First gear of a toy's wheel drive, on the shaft of a small DC motor. It must turn the next gear at 3 to 1.

Datum is the motor's front face, with distances along the shaft. The shaft is 2 mm across, knurled and 9.5 mm long, and a bearing boss covers its first 1.6 mm. The next gear has 36 teeth, module 0.5, 20 degree pressure angle and a profile shift of -0.3. Its axis lies 12 mm away and its teeth run from 5.9 to 8.0 mm. A cover closes the gearbox at 8.3 mm, with a 4 mm hole for the shaft's end.

The motor reaches 9,000 rpm and 2.2 mN m at stall, forward and reverse. The gearbox is greased, and noise counts because the toy is used indoors. We need 200,000 a year.

A ratio of 3 to 1 against 36 teeth makes this a 12-tooth gear. With a 20 degree pressure angle, anything under 17 teeth is undercut unless it is shifted out by (17 - 12) / 17 = 0.29. I use +0.3, which matches the wheel's -0.3 and keeps the centres at 12 mm. The teeth are thinned by 0.06 mm for backlash.

Stall puts 2.2 / 3 = 0.73 N on a tooth, so strength doesn't decide the material. Acetal does, because it runs quietly, wears little and moulds accurately.

The gear is 4.5 mm long although the mesh needs only 2.1. The rest is grip on the shaft: the bore is 1.95 mm, a 0.05 mm press on the knurl, with a lead-in at the motor's end. Between bore and tooth roots 1.5 mm of plastic remains to hold the press. The mould feeds the end of the bore all round, so no tooth carries a gate mark.

CAD program (build123d, mm):

```python
"""Motor pinion. Z runs along the shaft, away from the motor; Z = 0 is the gear's end toward the motor, 3.5 mm from the motor's front face."""

from math import acos, atan2, cos, degrees, pi, radians, sin, tan
from build123d import *

CORE_DRAFT = 0.6  # bosses and bores
TIGHT = 0.05
MODULE = 0.5
PINION_TEETH = 12
TOOTH_SHIFT = 0.3
BACKLASH = 0.12
MOTOR_SHAFT_D = 2


def slope(angle):
    return tan(radians(angle))


def polar(r, angle, centre=(0, 0)):
    return centre[0] + r * cos(radians(angle)), centre[1] + r * sin(radians(angle))


def outline(corners, inset=0.0, z=0.0):
    """The wire through corners (x, y, radius), anticlockwise, drawn in by inset."""
    arcs = []
    for before, (x, y, r), after in zip([corners[-1], *corners], corners, [*corners[1:], corners[0]]):
        a, b = Vector(x - before[0], y - before[1]).normalized(), Vector(after[0] - x, after[1] - y).normalized()
        turn = atan2(a.cross(b).Z, a.dot(b))
        way = 1 if turn > 0 else -1
        inward = Vector(-a.Y - b.Y, a.X + b.X).normalized()
        corner = Vector(x, y, z) + inward * (inset / cos(turn / 2))
        r = max(r - way * inset, 0.2) if r else 0
        leg = r * tan(abs(turn) / 2)
        arcs.append((corner - a * leg, corner + inward * (way * r * (1 / cos(turn / 2) - 1)), corner + b * leg, r))
    edges = []
    for (start, middle, end, r), following in zip(arcs, [*arcs[1:], arcs[0]]):
        if r:
            edges.append(Edge.make_three_point_arc(start, middle, end))
        if (following[0] - end).length > 1e-5:
            edges.append(Edge.make_line(end, following[0]))
    return Wire(edges)


class Turned(BasePartObject):
    """A profile of (radius, height) or (radius, height, corner radius), anticlockwise, revolved about Z."""

    def __init__(self, profile, rotation=(0, 0, 0), mode=Mode.ADD):
        section = Plane.XZ * Face(outline([(*p, 0)[:3] for p in profile]))
        super().__init__(Solid.revolve(section, 360, Axis.Z), rotation=rotation, mode=mode)


class Bore(Turned):
    """A hole of diameter d with a lead-in at its mouth. It is parallel as deep as seat, and drafted from there to its end."""

    def __init__(self, d, mouth, end, seat=0.0, lead=0.3, mode=Mode.SUBTRACT):
        way, depth = (1 if end > mouth else -1), abs(end - mouth)
        parallel = [(d / 2, mouth + way * seat)] if lead < seat < depth - 0.01 else []
        profile = [(0, mouth), (d / 2 + lead, mouth), (d / 2, mouth + way * lead), *parallel, (d / 2 - max(depth - seat, 0) * slope(CORE_DRAFT), end), (0, end)]
        super().__init__(profile[::way], mode=mode)


PINION_W = 4.5


def teeth(count, z):
    """An involute gear's face, 20 degrees; pinions are shifted out and wheels in."""
    shift = TOOTH_SHIFT if count == PINION_TEETH else -TOOTH_SHIFT
    pitch = MODULE * count / 2
    base, tip, root = pitch * cos(radians(20)), pitch + MODULE * (1 + shift), pitch - MODULE * (1.3 - shift)
    involute = lambda r: tan(acos(base / r)) - acos(base / r)
    half = lambda r: degrees((MODULE * (pi / 2 + 2 * shift * slope(20)) - BACKLASH / 2) / (2 * pitch) + involute(pitch) - involute(max(r, base)))
    start = max(base, root)
    edges = []
    for k in range(count):
        at = lambda r, way, step=0: (*polar(r, 360 / count * (k + step) + way * half(r)), z)
        flank = [start, (start + tip) / 2, tip]
        edges += [Edge.make_three_point_arc(*[at(r, -1) for r in flank]), Edge.make_line(at(tip, -1), at(tip, 1)), Edge.make_three_point_arc(*[at(r, 1) for r in flank[::-1]])]
        gap = [at(start, 1), *([at(root, 1), at(root, -1, 1)] if root < start else []), at(start, -1, 1)]
        edges += [Edge.make_line(a, b) for a, b in zip(gap, gap[1:])]
    return Face(Wire(edges))


with BuildPart() as pinion:
    extrude(teeth(PINION_TEETH, 0), PINION_W, dir=(0, 0, 1))
    Bore(MOTOR_SHAFT_D - TIGHT, 0, PINION_W, PINION_W)

result = pinion.part
```
